Please design the finger of a parallel-jaw tong. Two face each other, and one design must serve both sides; we need 80 a year.

Take the rear pivot as the origin, x toward the tip and y toward the other jaw. The front pivot is at (22, 23). At each pivot a link lies on one flat side of the jaw. Its end is round, 4.8 mm in radius, and turns on a 5 mm shoulder screw whose M4 thread, 4.5 mm long, has to be held by the jaw. A rubber pad, 36 x 16 x 3 mm, must be backed fully, at y = 32.1 and from x = 29 to 65.

The jaw squeezes with 90 N at the pad's middle and carries half of a 9 kg load, which may act across the linkage. The tip should be slim, to get between objects. It works in a hot cell and is wiped clean.

The pad wants a finger 16 mm high, and the links want a thin plate to lie on. I mill both from one flat bar of 303 stainless, which needs no coating in the cell.

Round the pivots the jaw is 4.8 mm thick, enough for the whole M4 thread. The full height starts at x = 29, 7 mm ahead of the front pivot, so the link's 4.8 mm end turns with 2.2 mm to spare. The step is the same on both sides, so one design turned over makes the other jaw.

Seen from the side the finger is a wedge, deep at the pivots and about 5 mm thick at the tip. Half of the load, 44 N, acting crosswise 25 mm ahead of the front pivot, is 1.1 N m and bends the thin part at about 15 MPa. The pad is glued to the flat face.

The part in build123d (millimetres):

```python
"""Jaw, drawn in its place on the open tong: the rear pivot lies at (138.96, 76.19), x runs toward the tip and the other jaw lies toward -y."""

import math
from functools import cache
from build123d import *

LINK_T = 4.8
CRANK_PIVOT, TONG_LINK_PIVOT, TONG_LINK, TONG_OPEN, TONG_SHUT = (98, 38), (120, 15), 56, 43, -3
PAD = (36, 16, 3)
JAW_OPEN = TONG_LINK * (math.sin(math.radians(TONG_OPEN)) - math.sin(math.radians(TONG_SHUT)))  # each jaw: 82 between them
X, Y, Z = Vector(1, 0, 0), Vector(0, 1, 0), Vector(0, 0, 1)
CUT = Mode.SUBTRACT
DOWN = (Align.CENTER, Align.CENTER, Align.MAX)


def polar(r, angle, about=(0, 0)):
    return about[0] + r * math.cos(math.radians(angle)), about[1] + r * math.sin(math.radians(angle))


def facing(point, way, x=None):
    """A place whose z points along way."""
    return Plane(origin=Vector(point), z_dir=Vector(way), x_dir=x).location


def on(axis, level, points):
    """Sketch points lifted to a level: (y, z) across x, (x, z) across y, (x, y) across z."""
    return [Vector({"x": (level, a, b), "y": (a, level, b), "z": (a, b, level)}[axis]) for a, b in points]


def outline(*corners):
    """A sketch through corners (u, v) or (u, v, radius)."""
    with BuildSketch() as sketch:
        Polygon(*[c[:2] for c in corners], align=None)
        for u, v, r in (c for c in corners if len(c) > 2):
            fillet(sketch.vertices().sort_by_distance((u, v, 0))[0], r)
    return sketch.sketch


def rect(u0, u1, v0, v1, r=0):
    return outline(*[(u, v, r) if r else (u, v) for u, v in ((u0, v0), (u1, v0), (u1, v1), (u0, v1))])


def belt(*circles):
    """A sketch drawn counter-clockwise round circles (u, v, radius): a negative radius is a hollow, 0 a corner."""
    runs = []
    for a, b in zip(circles, circles[1:] + circles[:1]):
        out = math.degrees(math.atan2(b[1] - a[1], b[0] - a[0]) - math.acos((a[2] - b[2]) / math.dist(a[:2], b[:2])))
        runs.append((polar(a[2], out, a), polar(b[2], out, b), out))
    with BuildSketch() as sketch:
        with BuildLine():
            for c, before, after in zip(circles, runs[-1:] + runs, runs):
                if c[2]:
                    turn = (after[2] - before[2]) % 360 - 360 * (c[2] < 0)
                    ThreePointArc(before[1], polar(c[2], before[2] + turn / 2, c), after[0])
                Line(after[0], after[1])
        make_face()
    return sketch.sketch


def slab(sketch, axis, start, end, mode=Mode.ADD, taper=0):
    """Extrudes a sketch along an axis, between two levels."""
    plane = {"x": Plane.YZ.offset(start), "y": Plane.XZ.offset(-start), "z": Plane.XY.offset(start)}[axis]
    extrude(plane * sketch, amount=abs(end - start), dir={"x": X, "y": Y, "z": Z}[axis] * math.copysign(1, end - start), mode=mode, taper=taper)


def drilled(d, depth, way, mouths):
    with Locations(*[facing(m, -way) for m in mouths]):
        Cylinder(d / 2, depth, align=DOWN, mode=CUT)


JAW_PINS = [polar(TONG_LINK, TONG_OPEN, p) for p in (CRANK_PIVOT, TONG_LINK_PIVOT)]
FINGER = (JAW_PINS[1][0] + 7, JAW_PINS[1][0] + 7 + PAD[0])


@cache
def make_jaw():  # as it stands open
    face = JAW_OPEN + PAD[2]
    with BuildPart() as jaw:
        slab(belt((*JAW_PINS[0], 5.5), (JAW_PINS[1][0] - 3, face + 5, 4), (FINGER[0], face, 0), (FINGER[1], face, 0), (FINGER[1] - 2, face + 3, 2)), "z", -PAD[1] / 2, PAD[1] / 2)
        for side in (-1, 1):
            slab(rect(100, FINGER[0], 30, 90), "z", side * LINK_T / 2, side * PAD[1], CUT)
        drilled(4, LINK_T, Z, on("z", -LINK_T / 2, JAW_PINS))
    return jaw.part


result = make_jaw()
```
